The sheet-steel end cover of a mobile robot's cabinet is open at the top, and this part closes it flush, 770 mm above the floor. The walls are 1.5 mm thick, with inner faces 354.5 mm each side of the centreline and 526.5 mm from mid-length; at both outer corners, cut by 54 × 54 mm, their top edge starts to fall 125 mm from the square corner and reaches 746 mm on the cut face. Toward the middle a deck edge 380.5 mm from mid-length bears a 3 mm sponge strip to be squeezed to 2 mm, M4 threads wait below at ±196 mm, 417 mm from mid-length, the load is a leaning hand, and 400 are needed a year.

The lid must follow two sloping corners and still be one piece, or there would be extra seams for coolant to enter. A single 1.5 mm DC01 blank does it: laser cut, with each corner folded down by about 26° as a facet.

It fits between the walls, 709 mm wide and 144 mm deep, and is welded to them; the assembly is then powder coated. The matching thickness suits a thin weld. The facets narrow toward the cut corner and stop about 0.4 mm short of its inner face. The blank's edges run on across the folds, within 0.1 mm of the walls, so that the weld closes them. Notches at both ends of each fold would leave four triangular holes, 8 mm long at the wall and 4 mm deep, where coolant would run in; a fold that runs from edge to edge needs no notch.

The straight inner edge lies 382.5 mm from mid-length. That leaves 2 mm to the deck, so the sponge is squeezed by a third.

Two 5 mm holes take the M4 screws with 0.5 mm a side, as a welded cover won't repeat more closely.

The model, in FreeCAD:

```python
"""Cover lid. Welded into the top of the end cover; its corners fold down as facets."""

import FreeCAD as App
import Part
from FreeCAD import Vector
from math import atan2, cos, degrees, hypot, sin, sqrt, tan

HALF_W, HALF_L, CORNER = 356, 528, 54
FACET_Z = 746
DECK_Z = 770
SEAM_Y, FACET = 382, 125  # the top facet reaches this far from the corner
PANEL_T = 1.5
TUBE = 40
POST_Y = 360
COVER_SCREW_XS = (-196, 196)
TOP_LUG_REACH = 37
COVER_SCREWS = [(x, -POST_Y - TUBE / 2 - TOP_LUG_REACH) for x in COVER_SCREW_XS]
DOWN = Vector(0, 0, -1)


def polygon(points, z):
    """Flat face through these points at this height."""
    corners = [Vector(px, py, z) for px, py in points]
    return Part.Face(Part.makePolygon(corners + corners[:1]))


def bend_points(centre, radius, angle):
    """Start, middle and end of a bend's arc, from the flat down to the slope."""
    return [centre + Vector(sin(a), 0, cos(a)) * radius for a in (0, angle / 2, angle)]


x, y, reach = HALF_W - PANEL_T, PANEL_T - HALF_L, FACET - PANEL_T
half, run, drop = reach / sqrt(2), (FACET - CORNER) / sqrt(2) - 0.8, DECK_Z - FACET_Z

# x runs outward from the fold
fold, slope = atan2(drop, run), hypot(run, drop)
centre = Vector(-2 * PANEL_T * tan(fold / 2), 0, -2 * PANEL_T)
outer = bend_points(centre, 2 * PANEL_T, fold)
inner = bend_points(centre, PANEL_T, fold)
outer_end = Vector(run, 0, -drop)
inner_end = outer_end - Vector(sin(fold), 0, cos(fold)) * PANEL_T
section = Part.Wire([
    Part.makeLine(Vector(-1.2, 0, 0), outer[0]),
    Part.Arc(*outer).toShape(),
    Part.makeLine(outer[2], outer_end),
    Part.makeLine(outer_end, inner_end),
    Part.makeLine(inner_end, inner[2]),
    Part.Arc(*inner[::-1]).toShape(),
    Part.makeLine(inner[0], Vector(-1.2, 0, -PANEL_T)),
    Part.makeLine(Vector(-1.2, 0, -PANEL_T), Vector(-1.2, 0, 0)),
])
sheet = Part.Face(section).translated(Vector(0, -half - 3, 0)).extrude(Vector(0, 2 * (half + 3), 0))

# its edges follow the walls, across the fold too
outline = polygon([
    (-4.5, -half - 4.9), (0, 0.1 - half), (slope, run - half + 0.1),
    (slope, half - run - 0.1), (0, half - 0.1), (-4.5, half + 4.9),
], -10).extrude(Vector(0, 0, 20))
facet = sheet.common(outline.rotated(Vector(0, 0, 0), Vector(0, 1, 0), degrees(fold)))

flat = reach + 1.2 * sqrt(2) - 0.5  # the flat sheet ends just behind the bend
lid = polygon([
    (-x, -SEAM_Y - 0.5), (-x, y + flat), (flat - x, y),
    (x - flat, y), (x, y + flat), (x, -SEAM_Y - 0.5),
], DECK_Z).extrude(DOWN * PANEL_T)
for side in (-1, 1):
    place = App.Placement(
        Vector(side * (x - reach / 2), y + reach / 2, DECK_Z),
        App.Rotation(Vector(0, 0, 1), side * 45 - 90),
    )
    lid = lid.fuse(facet.transformed(place.toMatrix()))
lid = lid.removeSplitter()

for px, py in COVER_SCREWS:
    lid = lid.cut(Part.makeCylinder(5 / 2, PANEL_T, Vector(px, py, DECK_Z), DOWN))

result = lid
Part.show(result)
```
